A welding torch with a moulded plastic handle, 36 mm thick, is gripped between a fixed plate and this removable one on a robot's tool. Both plates screw to two blocks, each 30 mm wide and 23 high, at the ends of a 120 mm long bracket. From the bracket's centre, the M5 threads lie 8.5 mm to either side and 52 mm up and down. The handle crosses the middle at 22° from square, has a bend in its back and one in its belly there, and stands 7 mm proud of the blocks' faces. It must not turn under 12 N m from the cable, nor work loose as the plastic warms and creeps, and a torch change should take only a hex key. 200 a year.

A clamp that bottoms on its blocks would lose its grip as soon as the plastic creeps. So this plate bears on the handle alone. Its pocket is 6 mm deep against the 7 mm that the handle stands proud, which leaves 1 mm to the blocks. The screws draw it up until about 0.3 mm is left, and the plate then acts as a spring of some 1.5 kN, an estimate to be tested.

The plate is 30 x 120 x 12 mm, so 6 mm remain behind the pocket. With the load spread over 50 mm between screws 104 mm apart, that section sees 750 x 39.5 / 180 = 165 MPa; 6061-T6 yields at 276.

The pocket follows the handle's outline with 0.2 mm of play. Both bends fall inside it and stop the torch after about 0.5 mm toward its nozzle. Toward its cable they don't: behind the bends the handle narrows by only 0.056 mm per mm, so the play of both sides lets it slide 0.4 / 0.056 = 7 mm before it wedges. There only friction holds it, with about 2 x 0.2 x 1500 = 600 N. So a new torch must be pushed forward against the bends before the screws are tightened, or its tip may sit up to 7 mm off. Four M5 heads sit in 5 mm deep counterbores. As the plate never seats on the blocks, each screw is pulled by only 1500 / 4 = 375 N, too little to keep it from backing out. A medium thread-locker holds them, but it has to be fresh at each torch change, which then takes more than a hex key. So the four screws must change to ones with a nylon patch on the thread: it grips without any pull, and serves for a few torch changes before new screws are due. It is milled from bar, since the pocket needs a cutter's path anyway.

The part in FreeCAD (millimetres):

```python
"""Clamp cheek. Its screws draw it up until 0.3 is left at the blocks. Both cheeks then spring with about 1.5 kN."""

import math
import FreeCAD as App
import Part
from FreeCAD import Vector

BLOCK_W = 30
CHEEK_T = 12
CHEEK_L = 120
CHEEK_SCREWS = 17
HANDLE_W = 36
BLOCK_GAP = 24
POCKET_PLAY = 0.2
TORCH_TILT = 22
CLEAR = {2: 2.4, 2.5: 2.9, 3: 3.4, 4: 4.5, 5: 5.5, 6: 6.6, 8: 9}
Z = Vector(0, 0, 1)


def outline(points, r):
    """A closed wire through corner points, each corner rounded to r."""
    corners = []
    for i, p in enumerate(points):
        back = (points[i - 1] - p).normalize()
        ahead = (points[(i + 1) % len(points)] - p).normalize()
        half = back.getAngle(ahead) / 2
        reach = r / math.tan(half)
        middle = (back + ahead).normalize() * (r / math.sin(half) - r)
        corners.append((p + back * reach, p + middle, p + ahead * reach))
    edges = []
    for i, (start, middle, end) in enumerate(corners):
        edges.append(Part.LineSegment(corners[i - 1][2], start).toShape())
        edges.append(Part.Arc(start, middle, end).toShape())
    return Part.Wire(edges)


def grid(pitch, count, at=(0, 0)):
    return [(at[0] + (i - (count[0] - 1) / 2) * pitch[0], at[1] + (k - (count[1] - 1) / 2) * pitch[1]) for i in range(count[0]) for k in range(count[1])]


CHEEK_IN = 8
CHEEK_SCREW_Z, POCKET_DEEP = 7, (HANDLE_W - BLOCK_GAP) / 2


def cheek_places(z):
    return [Vector(x, y, z) for x, y in grid((CHEEK_SCREWS, CHEEK_L - 2 * CHEEK_IN), (2, 2))]


def cheek_holes():
    pockets = [Part.makeCylinder(9 / 2, CHEEK_T - CHEEK_SCREW_Z + 1, p) for p in cheek_places(CHEEK_SCREW_Z)]
    return pockets + [Part.makeCylinder(CLEAR[5] / 2, CHEEK_T + 2, p) for p in cheek_places(-1)]


def cheek_pocket(side):
    """The handle's outline where it crosses the cheek on this side of it: the bends of its back and belly stop it toward the nozzle."""
    tilt = App.Rotation(Z, TORCH_TILT)
    turned = [tilt.multVec(Vector(x, z, 0)) for x, z in HANDLE_SIDE]
    face = Part.Face(outline([Vector(p.x, -side * p.y, 0) for p in turned], HANDLE_R))
    return face.makeOffset2D(POCKET_PLAY)


HANDLE_BACK_X, HANDLE_NOSE_X, HANDLE_R = -136, 34, 7
HANDLE_SIDE = [(HANDLE_NOSE_X, -13), (HANDLE_NOSE_X, 14), (14, 27), (-44, 26), (-50, 18), (-64, 16), (-78, 20), (-92, 16), (-108, 18), (-122, 24), (HANDLE_BACK_X, 15),
               (HANDLE_BACK_X, -15), (-124, -23), (-112, -18), (-10, -22)]
side = -1

part = Part.makeBox(BLOCK_W, CHEEK_L, CHEEK_T, Vector(-BLOCK_W / 2, -CHEEK_L / 2, 0))
part = part.cut(cheek_pocket(side).extrude(Z * POCKET_DEEP))
part = part.cut(cheek_holes())

result = part.removeSplitter()
Part.show(result)
```
